A 1.5 kW servo motor turns its load directly on its rotor shaft. Stations are in mm behind the mounting face. The output end is 22 h6 from -55, with an 8 x 7 x 42 key and an M6 end thread, and a 25 mm seal runs at -5.5 to -0.5. Bearings sit at 3 to 18 (25 mm bore) and 132 to 146 (20 mm). The rotor core, bore 30.15 mm with a 4.9 mm driving tab, fills 35 to 115 between two 6 mm rings bored 31 in front and 30 behind, both fitted from the rear. A brake hub (bore 17, 5 mm key) fills 166 to 182, a 15 mm seal runs at 188 to 193, and an encoder hub (bore 8, M4 screw) ends the shaft at 209. DIN 471 circlips hold the front bearing at its front face (25 x 1.2) and the brake hub at its rear face (17 x 1). Loads are 21.5 N m from the rotor, 21 N m from the brake, 640 N across at -27.5 and 343 N along. 6,000 a year.

Everything slides on from one end or the other, so the diameters fall both ways from a 33 mm collar between the front bearing and the front ring. The collar locates both.

The front ring's seat is 31.08 mm and the core's 30.08. The front ring therefore passes freely over the core's seat and grips only on its own; the rear ring grips the 30.08 mm. The core's keyway runs out flush into the 26 mm neck behind, so the tab slides straight in.

C45 turned from bar is strong enough. At the brake key 14 mm of section is left, and 21 N m makes 39 MPa of shear there. At the output key, bending and torque together give about 37 MPa. Bearing, seal and hub seats are ground in one holding so that they run true to each other, with reliefs 0.25 mm deep at four shoulders for the wheel.

That one holding is between centres, so both threaded holes open into 60° cones; in a 0.5 mm chamfer at 45° a centre would bear only on the edge of the thread. The cone is 9.6 mm across at the M6. At the M4 it is 5.5 mm, which leaves the encoder hub a ring 0.7 mm wide to sit on at the shaft's end.

C45 as it comes from the bar has about 200 HB, where a seal's lip wants 45 HRC, some 420 HB, or it wears a groove. Both seal lands are therefore induction-hardened to at least 45 HRC, from -7 to 0 and from 187 to 194. This is done before grinding, which then takes off the scale and the distortion.

The model, in build123d:

```python
"""Shaft."""

from math import radians, tan
from build123d import *

LEAD_IN = 0.5
PRESS = 0.02                                           # the grip of pins and keys
PITCH = {2: 0.4, 3: 0.5, 4: 0.7, 5: 0.8, 6: 1}
BEARINGS = {6205: (25, 52, 15, 33.6), 6204: (20, 47, 14, 28.6), 6701: (12, 18, 4, 13.9)}      # bore, outside, width, inner ring
FRONT_BEARING_AT = 3
RETAINER_AT = FRONT_BEARING_AT + BEARINGS[6205][2]
STACK = 80
STATOR_AT = 35
RING_T = 6
RING_SHRINK = 0.08
RING_BORE, REAR_RING_BORE = 31, 30                     # the front ring passes freely over the core's seat, and grips only on its own
TIP_AT, END_D, SEAL_LAND_AT = -55, 21.99, -8           # both seal lands, -7 to 0 and 187 to 194, are induction-hardened before grinding
KEY, KEY_AT, KEY_DEPTH = (8, 7, 42), -53, 4
FRONT_SEAT_D, COLLAR_D, CORE_SEAT_D, NECK_D, REAR_SEAT_D = 25.01, 33, REAR_RING_BORE + RING_SHRINK, 26, 20.01
RING_SEAT_D = RING_BORE + RING_SHRINK
WAIST_D, HUB_SEAT_D, REAR_LAND_D, STUB_D = 19.6, 16.98, 15, 7.98
RING_SEAT_AT, NECK_AT = STATOR_AT - RING_T, STATOR_AT + STACK + RING_T + 1
REAR_BEARING_AT, WAIST_AT, HUB_AT, REAR_LAND_AT, STUB_AT, TAIL_AT = 132, 147, 166, 185, 197, 209
RELIEF_W, RELIEF_DEPTH = 2, 0.25                       # at the ground shoulders
FRONT_CLIP, HUB_CLIP = (23.9, 1.2, 30), (16.2, 1, 21)      # DIN 471: groove, thickness, outside
CORE_KEYWAY_W, CORE_KEYWAY_R = 5, 13
HUB_KEY, HUB_KEY_DEPTH = (5, 5, 14), 3                 # DIN 6885
TIP_THREAD, TAIL_THREAD = (6, 22, 26, 9.6), (4, 11, 13.5, 5.5)     # size, thread, drill, and width of the centre for grinding
HUB_L = 16


def lean(depth, angle):
    return depth * tan(radians(angle))


SHAFT_FRONT = [(END_D, TIP_AT, SEAL_LAND_AT), (FRONT_SEAT_D, SEAL_LAND_AT, RETAINER_AT), (COLLAR_D, RETAINER_AT, RING_SEAT_AT)]
SHAFT_REAR = [(STUB_D, TAIL_AT, STUB_AT), (REAR_LAND_D, STUB_AT, REAR_LAND_AT), (HUB_SEAT_D, REAR_LAND_AT, HUB_AT), (WAIST_D, HUB_AT, WAIST_AT),
              (REAR_SEAT_D, WAIST_AT, REAR_BEARING_AT), (NECK_D, REAR_BEARING_AT, NECK_AT), (CORE_SEAT_D, NECK_AT, STATOR_AT), (RING_SEAT_D, STATOR_AT, RING_SEAT_AT)]
FRONT_GROOVES = [(FRONT_CLIP[0], FRONT_BEARING_AT - FRONT_CLIP[1] - 0.1, FRONT_BEARING_AT), (FRONT_SEAT_D - 2 * RELIEF_DEPTH, RETAINER_AT - RELIEF_W, RETAINER_AT)]
REAR_GROOVES = [(HUB_CLIP[0], HUB_AT + HUB_L, HUB_AT + HUB_L + HUB_CLIP[1] + 0.1),
                *[(d - 2 * RELIEF_DEPTH, z, z + RELIEF_W) for d, z in ((HUB_SEAT_D, HUB_AT), (REAR_SEAT_D, REAR_BEARING_AT), (RING_SEAT_D, RING_SEAT_AT))]]
KEYWAYS = [(KEY[0] - PRESS, END_D / 2 - KEY_DEPTH, TIP_AT - KEY[0], KEY_AT + KEY[2]),
           (CORE_KEYWAY_W, CORE_KEYWAY_R, STATOR_AT - CORE_KEYWAY_W / 2 - 1, NECK_AT + CORE_KEYWAY_W / 2),
           (HUB_KEY[0] - PRESS, HUB_SEAT_D / 2 - HUB_KEY_DEPTH, HUB_AT + (HUB_L - HUB_KEY[2]) / 2, HUB_AT + (HUB_L + HUB_KEY[2]) / 2)]


def stepped(steps):
    """The contour of a row of shaft steps, each with a lead-in."""
    points = []
    for d, start, end in steps:
        size = min(LEAD_IN, d / 2 - points[-1][0]) if points else LEAD_IN
        points += [(d / 2 - size, start), (d / 2, start + (size if end > start else -size)), (d / 2, end)]
    return [p for p, q in zip(points, [None] + points) if p != q]


def profile(*points):
    """A closed half section through the z axis."""
    with BuildSketch(Plane.XZ) as sketch:
        Polygon(*points, align=None)
    return sketch.sketch


def band(inner, outer, z0, z1):
    return profile((inner, z0), (outer, z0), (outer, z1), (inner, z1))


def within(contour):
    """The half section between a turned contour and the axis."""
    return profile(*contour, (0, contour[-1][1]), (0, contour[0][1]))


def hole(d, depth, thread=None, mouth=0.0, point=True):
    """A drilled hole from z = 0 downward; with thread, it is tapped d to that depth, and with mouth, it opens into a 60 degree centre."""
    core = (d - PITCH[d]) / 2 if thread and thread < depth else d / 2
    with BuildPart() as tool:
        revolve(profile((0, 1), (d / 2 + mouth, 1), (d / 2 + mouth, 0), *([(d / 2, -lean(mouth, 60))] if mouth else []),
                        *([(d / 2, -thread), (core, -thread)] if core < d / 2 else []), (core, -depth), (0, -depth - point * lean(core, 20))), Axis.Z)
    return tool.part


def from_rear(points, z):
    return Locations(*[Pos(x, y, z) for x, y in points])


def from_front(points, z):
    return Locations(*[Pos(x, y, z) * Rot(180, 0, 0) for x, y in points])


with BuildPart() as shaft:
    revolve(within(stepped(SHAFT_FRONT) + stepped(SHAFT_REAR)[::-1]), Axis.Z)
    for root, z0, z1 in FRONT_GROOVES + REAR_GROOVES:
        revolve(band(root / 2, root / 2 + 1, z0, z1), Axis.Z, mode=Mode.SUBTRACT)
    for face, z, (size, thread, depth, centre) in ((from_front, TIP_AT, TIP_THREAD), (from_rear, TAIL_AT, TAIL_THREAD)):
        with face([(0, 0)], z):
            add(hole(size, depth, thread, mouth=(centre - size) / 2), mode=Mode.SUBTRACT)
    for width, floor, z0, z1 in KEYWAYS:
        with BuildSketch(Plane.ZX.offset(floor)), Locations(((z0 + z1) / 2, 0)):
            SlotOverall(z1 - z0, width)
        extrude(amount=KEY_DEPTH + 1, mode=Mode.SUBTRACT)

result = shaft.part
```
